A plain screwdriver turns this shaft by 90° to lock an outdoor door, and the user should see from outside which way the cam points. Rain and hose water must not pass along it.

It runs in a zinc housing. Depths are from the door's outer face, inward positive: bore 20.6 mm from −6 to −2.7, 16 mm to +4, and 12 mm to the housing's end at +30. A wave washer, 15.6 × 12.8 mm and 0.9 high when fitted, lies on the floor at +4 and keeps the shaft from turning by itself.

On the inner end sits the cam, 4 mm thick with an 8.3 mm square hole. It turns against the housing's end, and the door's seal pulls it and the shaft inward with up to 160 N. Torque is at most 3 N m. Two a door, so 1,600 a year.

Brass C360 turns cleanly, doesn't rust and runs well in zinc. The spindle is turned from 20 mm bar, and slot and square are then milled.

The cap, 20 mm across and 3 high, lies flush in its recess with 0.3 mm round and under it. When the cam pulls, the cap lands there before the wave washer is flat. Below it the head is 15.9 mm across, with a groove of 13.6 mm diameter for a 13 × 1.5 O-ring. The bore squeezes the cord from 1.5 to 1.2 mm. The head ends at depth 3.1, which leaves the wave washer its 0.9 mm. The shank is 11.9 mm.

The square is 8 mm and only 3.5 long, half a millimetre less than the cam's thickness. An M5 screw in the end can therefore clamp the cam against the shank. At 3 N m, the square round its tapped hole sees about 35 MPa.

The screwdriver slot, 2.5 wide and 2 deep, points along the cam, so it shows whether the door is locked.

The part in FreeCAD (millimetres):

```python
"""Latch spindle. Slotted head, O-ring groove, and a square for the cam."""

import math
import FreeCAD as App
import Part
from FreeCAD import Vector

DEPTH = 254
SHEET = 2
NECK = 20  # the body's sealing lip stands this far in front of its flange
GASKET_SHUT = 6
DOOR_Z = DEPTH + NECK + GASKET_SHUT + SHEET  # the shut door's outer face, from the back of the body
BEZEL_H = 6
BARREL_L = DOOR_Z - DEPTH + SHEET  # with the door shut, the cam lies behind the body's flange
CAP_D = 20
CAP_H = 3
HEAD_BORE, HEAD_FLOOR, SHANK_BORE, RUN_PLAY = 16, 4, 12, 0.1
EDGE_BREAK = 0.4
ORING_Z, ORING_GROOVE_D, ORING_GROOVE_W = 0.5, 13.6, 2
TOOL_SLOT_W, TOOL_SLOT_H = 2.5, 2
SQUARE = 8
SQUARE_L = 3.5
SQUARE_R = 1.2
CAM_SCREW_D = 5
CAM_THREAD = 11.5
CAM_DRILL = 14
CAM_CORE = 4.2
WAVE_H = 0.9  # the wave washer as fitted


def drill_point(d):
    return d / 2 / math.tan(math.radians(118 / 2))


def half_section(points):
    """Face in XZ from (x, z) points."""
    pts = [Vector(x, 0, z) for x, z in points]
    return Part.Face(Part.makePolygon(pts + pts[:1]))


def tapped_hole(d, thread, core, drill):
    """Half section in XZ of a blind tapped hole below z = 0, with the drill's point."""
    return half_section([(0, 0), (0, -drill - drill_point(core)), (core / 2, -drill), (core / 2, -thread), (d / 2, -thread), (d / 2, 0)])


head_r, shank_r, shoulder = (HEAD_BORE - RUN_PLAY) / 2, (SHANK_BORE - RUN_PLAY) / 2, HEAD_FLOOR - WAVE_H
hole = tapped_hole(CAM_SCREW_D, CAM_THREAD, CAM_CORE, CAM_DRILL).translated(Vector(0, 0, BARREL_L + SQUARE_L))

half = half_section([
    (0, -BEZEL_H),
    (CAP_D / 2 - EDGE_BREAK, -BEZEL_H),
    (CAP_D / 2, -BEZEL_H + EDGE_BREAK),
    (CAP_D / 2, CAP_H - BEZEL_H),
    (head_r, CAP_H - BEZEL_H),
    (head_r, ORING_Z - ORING_GROOVE_W / 2),
    (ORING_GROOVE_D / 2, ORING_Z - ORING_GROOVE_W / 2),
    (ORING_GROOVE_D / 2, ORING_Z + ORING_GROOVE_W / 2),
    (head_r, ORING_Z + ORING_GROOVE_W / 2),
    (head_r, shoulder - EDGE_BREAK),
    (head_r - EDGE_BREAK, shoulder),
    (shank_r, shoulder),
    (shank_r, BARREL_L - EDGE_BREAK),
    (shank_r - EDGE_BREAK, BARREL_L),
    (0, BARREL_L),
])
spindle = half.revolve(Vector(0, 0, 0), Vector(0, 0, 1), 360)

# standard 8 mm cam drive
square = Part.makeBox(SQUARE, SQUARE, SQUARE_L, Vector(-SQUARE / 2, -SQUARE / 2, BARREL_L))
square = square.makeFillet(SQUARE_R, [e for e in square.Edges if e.BoundBox.ZLength > SQUARE_L / 2])
spindle = spindle.fuse(square).removeSplitter()

# the slot points along the cam
slot = Part.makeBox(TOOL_SLOT_W, 2 * CAP_D, TOOL_SLOT_H, Vector(-TOOL_SLOT_W / 2, -CAP_D, -BEZEL_H))
spindle = spindle.cut(slot)
spindle = spindle.cut(hole.revolve(Vector(0, 0, 0), Vector(0, 0, 1), 360))

result = spindle
Part.show(result)
```
